We need the link that carries one pole's current from the top busbar of a three-pole fuse switch to its upper fuse contact: 160 A continuous, 690 V, in a dusty switchboard. The whole switch may lose 14 W without its fuses, mostly kept for its joints.

Datum: the bar's front face, at its upper edge, on the pole's centre line, seen from the front.
- Bar: flat, undrilled, 20 or 30 mm high.
- Clamp: axis 16.5 mm right, 6.5 mm down. It presses with 2 kN through a 9 mm steel pad, whose knurled shank (4.08 mm, 2.5 mm long) is pressed into the link.
- Fuse contact: flat back, 28 mm forward. An M5 x 12 socket screw with washer joins it from behind, 22.75 mm down, by a 4 mm key, before mounting.
- Room: the joint's slot is 16.6 mm wide and ends 16.5 mm down. Above that, plastic bosses reach back to 10.6 mm from the bar face. A wall lies 43.9 mm down.

60,000 a year.

The fuse joint stands 28 mm in front of the bar, and bosses block the way up from it. So the strap drops to the bar's level below the joint and doubles back behind it, with 22 mm between its legs. The screw and washer, 17 mm long together, slip in from the side. A 5.5 mm hole in the rear leg passes the key; the leg is about 26 mm wide there, so the hole costs little section.

It is ETP copper from a progressive die, tinned for its joints. At 16 x 3 mm, 48 mm², it carries 3.3 A/mm². Its 82 mm have 0.0175 x 0.082 / 48 = 30 µΩ and lose 0.8 W.

A wing reaches 24.4 mm to the right, under the clamp. Its full width covers the top 16.5 mm of the bar, so it also fits a 20 mm one. The steel pad's shank presses into a 4 mm hole, and its face spreads 2,000 N over 51 mm², or 39 MPa.

The model, in CadQuery:

```python
"""Strap L1. Leads from one busbar to the upper jaw of its pole

X points right, Y up and Z forward. The origin lies on the pole's centre line, in the plane of the
bar's front face, level with the middle of the fuse: 66.5 mm below the bar's upper edge.
"""

import cadquery as cq

PITCH = 33
POLE = -PITCH
DIVIDER_X = PITCH / 2
CONTACT_Y = 1.75  # the middle between the upper and lower fuse contacts lies this far above the fuse's
BAR_PITCH, BAR_EDGE, FACE_END = 60, 6.5, 10  # a contact face runs from BAR_EDGE above its screw to FACE_END below
CLAMP = (-DIVIDER_X, BAR_PITCH)
HOOK_W = 25.4 * 5 / 8
THRUST_HOLE = 4
FLOOR_Z = 28
COPPER_T, COPPER_R, STRAP_W = 3, 3, 16
JAW_Y = 42
M5_HOLE = 5.5
FEED_Y = CONTACT_Y + JAW_Y
STRAP_END, DROP_Y = FEED_Y + 6, 27.5
BAR_END = BAR_PITCH + BAR_EDGE
OUTER_R = COPPER_R + COPPER_T
BACK_Y = DROP_Y - COPPER_T / 2
BEND_Y = BACK_Y + OUTER_R
REACH = abs(CLAMP[0] - POLE) + HOOK_W / 2  # each strap reaches sideways under its hook
STRAP_WING = [(STRAP_W / 2, 33), (REACH, BAR_PITCH - FACE_END), (REACH, BAR_END)]

strap = (
    cq.Workplane("YZ")
    .moveTo(STRAP_END, FLOOR_Z)
    .lineTo(BEND_Y, FLOOR_Z)
    .tangentArcPoint((-OUTER_R, -OUTER_R))
    .lineTo(BACK_Y, OUTER_R)
    .tangentArcPoint((OUTER_R, -OUTER_R))
    .lineTo(BAR_END, 0)
    .lineTo(BAR_END, COPPER_T)
    .lineTo(BEND_Y, COPPER_T)
    .tangentArcPoint((-COPPER_R, COPPER_R))
    .lineTo(BACK_Y + COPPER_T, FLOOR_Z - OUTER_R)
    .tangentArcPoint((COPPER_R, COPPER_R))
    .lineTo(STRAP_END, FLOOR_Z - COPPER_T)
    .close()
    .extrude(STRAP_W / 2, both=True)
)

wing = (
    cq.Workplane("XY")
    .polyline([(0, STRAP_WING[0][1]), *STRAP_WING, (0, STRAP_WING[-1][1])])
    .close()
    .extrude(COPPER_T)
)
strap = strap.union(wing)

# The first strap doubles back behind its screw: a second hole, where the wing has widened it, lets the key through
strap = strap.cut(
    cq.Workplane("XY").center(0, FEED_Y).circle(M5_HOLE / 2).extrude(FLOOR_Z)
)
strap = strap.cut(
    cq.Workplane("XY").center(CLAMP[0] - POLE, CLAMP[1]).circle(THRUST_HOLE / 2).extrude(COPPER_T)
)

result = strap
```
